One round button on a robot vacuum's deck works two key switches, start and home. Heights are from the underside of the 2 mm top panel.

1. It shows through a 33.4 mm hole in the panel, flush with the top.
2. Below the panel is a seat 37.6 mm across with its floor at −2.7 mm. A slot 4.4 mm wide and 40.6 mm long crosses the seat along the line of the keys. A 33.4 mm hole goes on down through the floor.
3. The keys stand 8 mm either side of the centre. Their free tops are at −9.4 mm. Each has 1.3 mm of travel and needs 1.6 N.
4. It must not rattle, turn or come out, and each key must work alone.
5. Indoor use, wiped with a damp cloth; 50,000 a year.

A finger presses near one edge, so the button must tilt a little without jamming. I make it a 33 mm cap with 0.2 mm of clearance all round. PC is tough enough for the 1.6 mm roof and skirt, and it is injection moulded.

A flange 37 mm across and 1.3 mm thick lies under the panel and keeps the cap in. Two 4 mm lugs in the seat's slot stop it turning, so the posts stay over the keys.

The two posts are 2.8 mm thick at the root and end at −9.7 mm. They hold each key 0.3 mm down, which takes up the rattle. The flange can sink 1.4 mm before it meets the seat, but a preloaded key has only 1.0 mm left. The key therefore bottoms first and takes a hard press, which is this part's weak point.

The part in FreeCAD (millimetres):

```python
"""Button. One plate over the start and home keys.

The underside of the top panel lies at z = 76; the button's centre is at x = y = 0, and the keys lie along y.
"""

import math

import FreeCAD as App
import Part
from FreeCAD import Vector

DRAFT = 0.6
Z_TOP = 78
Z_DECK = 76
D_BUTTON = 33
KEY_PITCH = 16
KEY_HEIGHT = 4.7
Z_BOARD = 60


def turn(profile):
    """A profile of (r, z) points, revolved about the z axis."""
    points = [Vector(0, r, z) for r, z in profile]
    face = Part.Face(Part.makePolygon(points + points[:1]))
    return face.revolve(Vector(0, 0, 0), Vector(0, 0, 1), 360)


def pin(x, y, d, z0, z1):
    """A round pin from z0 down to z1; its wall leans in by the draft on the way."""
    height = z0 - z1
    r_end = d / 2 - height * math.tan(math.radians(DRAFT))
    return Part.makeCone(d / 2, r_end, height, Vector(x, y, z0), Vector(0, 0, -1))


r, z_key = D_BUTTON / 2, Z_BOARD + 1.6 + KEY_HEIGHT

plate = turn([(0, Z_TOP), (r - 0.3, Z_TOP), (r, Z_TOP - 0.3), (r, Z_DECK), (r + 2, Z_DECK), (r + 2, Z_DECK - 1.3), (r - 1.6, Z_DECK - 1.3), (r - 1.7, Z_TOP - 1.6), (0, Z_TOP - 1.6)])
lugs = [Part.makeBox(4, 2.1, 1.3, Vector(-2, y, Z_DECK - 1.3)) for y in (r + 1, -r - 3.1)]  # lugs that keep it from turning
pins = [pin(0, y, 2.8, Z_TOP - 1.6, z_key) for y in (KEY_PITCH / 2, -KEY_PITCH / 2)]

result = plate.multiFuse(lugs + pins).removeSplitter()
Part.show(result)
```
